Close an opening in the side of a robot's wrist and lead one cable conduit out through the cover.

All positions start at the conduit gland's axis; "back" points toward the hand.

- Opening: from 67 mm back to 17 mm forward, 43 mm to each side, with round corners.
- Six M4 threads in the machined face round it: 63 mm back and 10 mm back, each 53 mm to both sides; 27 mm forward, 14 mm to both sides.
- Gland: M20 × 1.5, body 30 mm across. It turns the conduit backward, 24 mm above the cover.
- Conduit clamp: centred 60 mm back, two M4 × 30 screws 36 mm apart; its ears are 25 mm thick.
- The wrist's end flange starts 70 mm forward.
- The conduit bends whenever the hand tilts. Dust and splashing water.
- 400 a year.

Gland and clamp both need threads in a flat cover, and that sets its thickness. In 6 mm plate the M20 × 1.5 gets four turns. The clamp's M4 screws reach 5 mm in, about seven turns, and don't stick out behind. Thinner sheet would need nuts inside the wrist, where nobody can reach them once the cover is on.

I laser-cut it from S235, drill and tap it in a jig, and powder-coat it black with its threads plugged, since the coat would jam the screws.

The outline runs from 72 mm back to 35 mm forward and is 120 mm wide, so it overlaps the opening all round and leaves metal outside the six 4.5 mm screw holes. Toward the front it tapers to 36 mm, round the last pair of screws.

The clamp stands on the same plate as the gland. Bending of the conduit therefore pulls on the clamp first, and gland, conduit and plate come off as one unit.

Laid bare on the machined face, the plate would let splashing water in: at the back it overlaps the opening by only 5 mm. So I bed it on a 2 mm bead of silicone gasket round the opening, inside the screws, and put another under the gland's body. The plate's six screws and the clamp's two get thread locker, which seals their threads. Each time the plate comes off, the old silicone is scraped away and a new bead laid.

The model, in build123d:

```python
"""Outlet plate. Its inner face lies on z = 0, and is bedded on silicone gasket, which is not drawn. The gland's axis is at x = 322, y = 0, and +x points forward, away from the hand."""

import math
from typing import NamedTuple
from build123d import *

STOCK = 3  # on cast faces that are machined
SLOT_ROOM = 1
PITCH = {3: 0.5, 4: 0.7, 5: 0.8, 6: 1, 8: 1.25, 10: 1.5, 12: 1.75, 16: 2, 20: 2.5}
TAP_DRILL = {3: 2.5, 4: 3.3, 5: 4.2, 6: 5, 8: 6.8, 10: 8.5, 12: 10.2, 16: 14, 20: 17.5}
CLEARANCE = {3: 3.4, 4: 4.5, 5: 5.5, 6: 6.6, 8: 9, 10: 11, 12: 13.5, 16: 17.5}
COUNTERBORE = {5: 10, 6: 11, 8: 15, 10: 18, 12: 20, 16: 26}
DRILL_POINT = 118
PAD_CORNER = 9  # left by the cutter that faces pads


def top(z, x=0, y=0):
    return Plane((x, y, z), x_dir=(1, 0, 0), z_dir=(0, 0, 1))


def spun(face, angle):
    return Plane(face.origin, x_dir=face.x_dir.rotate(Axis((0, 0, 0), face.z_dir), angle), z_dir=face.z_dir)


def moved(face, u=0, v=0, w=0):
    return Plane(face.from_local_coords((u, v, w)), x_dir=face.x_dir, z_dir=face.z_dir)


def polar(radius, angle, centre=(0, 0)):
    return centre[0] + radius * math.cos(math.radians(angle)), centre[1] + radius * math.sin(math.radians(angle))


def grid(us, vs):
    return tuple((u, v) for u in us for v in vs)


CENTRE = ((0, 0),)


def outline(*corners):
    """A flat face through corners (u, v) or (u, v, radius)."""
    with BuildSketch() as sketch:
        with BuildLine():
            Polyline([corner[:2] for corner in corners], close=True)
        make_face()
        for u, v, *radius in corners:
            if radius:
                fillet(sketch.vertices().sort_by_distance((u, v, 0))[0], radius[0])
    return sketch.sketch


def both_sides(*corners):
    """The corners and their mirror images about the u axis, as one closed outline."""
    return (*corners, *((u, -v, *radius) for u, v, *radius in reversed(corners) if v))


def polar_outline(*corners):
    """A flat face through corners (radius, angle from -x) or (radius, angle, fillet). Sides that run round the origin are arcs."""
    places = [polar(radius, 180 - angle) for radius, angle, *_ in corners]
    with BuildSketch() as sketch:
        with BuildLine():
            for k, (radius, angle, *_) in enumerate(corners):
                last_radius, sweep = corners[k - 1][0], (angle - corners[k - 1][1] + 180) % 360 - 180
                if abs(radius - last_radius) < abs(sweep):
                    ThreePointArc(places[k - 1], polar((radius + last_radius) / 2, 180 - angle + sweep / 2), places[k])
                else:
                    Line(places[k - 1], places[k])
        make_face()
        for place, (_, _, *radius) in zip(places, corners):
            if radius:
                fillet(sketch.vertices().sort_by_distance((*place, 0))[0], radius[0])
    return sketch.sketch


def turned(face, corners, mode=Mode.ADD):
    """Revolves an outline of (radius, height) about the normal of a face."""
    revolve(Plane(face.origin, x_dir=face.x_dir, z_dir=-face.y_dir) * outline(*corners), Axis(face.origin, face.z_dir), mode=mode)


def block(face, length, width, height, radius, mode=Mode.ADD, taper=0):
    with BuildSketch(face) as plan:
        RectangleRounded(length, width, radius)
    extrude(plan.sketch, height, taper=taper, mode=mode)


class Holes(NamedTuple):
    """Like holes in one face, whose normal points out of the metal."""
    face: Plane
    points: tuple
    drill: float
    depth: float
    through: bool = False
    thread: float = 0
    pitch: float = 0
    thread_length: float = 0
    sink: tuple = (0, 0)
    reamed: bool = False

    def profile(self):
        radius, above = self.drill / 2, STOCK + 1
        if self.through:
            radius = max(radius, self.thread / 2)
            end = [(radius, -self.depth), (0, -self.depth)]
        else:
            end = [(radius, -self.depth), (0, -self.depth - radius / math.tan(math.radians(DRILL_POINT / 2)))]
        wide, deep = (self.thread, self.thread_length) if self.thread and not self.through else self.sink
        mouth = [(wide / 2, above), (wide / 2, -deep), (radius, -deep)] if wide > self.drill else [(radius, above)]
        return [(0, above), *mouth, *end]


class Pad(NamedTuple):
    """A machined flat."""
    face: Plane
    length: float
    width: float
    above: float = STOCK + 1


class Channel(NamedTuple):
    """A milled way round the origin of a face, between two walls."""
    face: Plane
    inner: tuple
    outer: tuple
    depth: float


class Slot(NamedTuple):
    """Takes a dowel that only clocks: it fits across, and leaves room along the x of its face."""
    face: Plane
    wide: float
    depth: float


def tapped(face, points, size, length, through=False, pitch=None):
    drill, pitch = (size - pitch, pitch) if pitch else (TAP_DRILL[size], PITCH[size])
    return Holes(face, points, drill, length if through else length + 3 * pitch, through, size, pitch, length)


def clear(face, points, size, wall, sink=0):
    return Holes(face, points, CLEARANCE[size], wall, True, sink=(COUNTERBORE[size], sink) if sink else (0, 0))


def machine(features):
    """Cuts a piece's seats, pads and holes from the part in hand."""
    cutters = []
    for feature in features.values():
        with BuildPart() as cutter:
            if isinstance(feature, Pad):
                block(Plane.XY, feature.length, feature.width, feature.above, PAD_CORNER)
            elif isinstance(feature, Slot):
                with BuildSketch(top(-feature.depth)):
                    SlotCenterToCenter(2 * SLOT_ROOM, feature.wide)
                extrude(amount=feature.depth + STOCK + 1)
            elif isinstance(feature, Channel):
                extrude(polar_outline(*feature.outer) - polar_outline(*feature.inner), feature.depth, dir=(0, 0, -1))
            else:
                turned(Plane.XY, feature.profile())
        cutters += [moved(feature.face, u, v).location * cutter.solid() for u, v in getattr(feature, "points", CENTRE)]
    add(cutters, mode=Mode.SUBTRACT)


PLATE = 6
OUTLET = both_sides((250, 60, 5), (316, 60, 8), (357, 18, 6))
OUTLET_SCREWS = both_sides((259, 53), (312, 53), (349, 14))
OUTLET_GLAND, OUTLET_CLAMP = 322, 262
GLAND_THREAD = 20
GLAND_PITCH = 1.5
GLAND_HIGH = 24


class Clamp(NamedTuple):
    conduit: float
    high: float  # to the conduit's axis
    long: float
    ear: float  # to the screws
    ear_thick: float
    screw: int

    @property
    def points(self):
        return grid((-self.ear, self.ear), (0,))


WRIST_CONDUIT = 18.5
WRIST_CLAMP = Clamp(WRIST_CONDUIT, GLAND_HIGH, 16, 18, 25, 4)
OUTLET_PLATE_CUTS = {
    "screw holes": clear(top(PLATE), OUTLET_SCREWS, 4, PLATE + 1),
    "clamp threads": tapped(spun(top(PLATE, OUTLET_CLAMP), 90), WRIST_CLAMP.points, WRIST_CLAMP.screw, PLATE + 1, through=True),
    "gland thread": tapped(top(PLATE, OUTLET_GLAND), CENTRE, GLAND_THREAD, PLATE + 1, through=True, pitch=GLAND_PITCH),
}
plan = outline(*OUTLET)
thick = PLATE
cuts = OUTLET_PLATE_CUTS

with BuildPart() as part:
    extrude(plan, thick)
    machine(cuts)

result = part.part
```
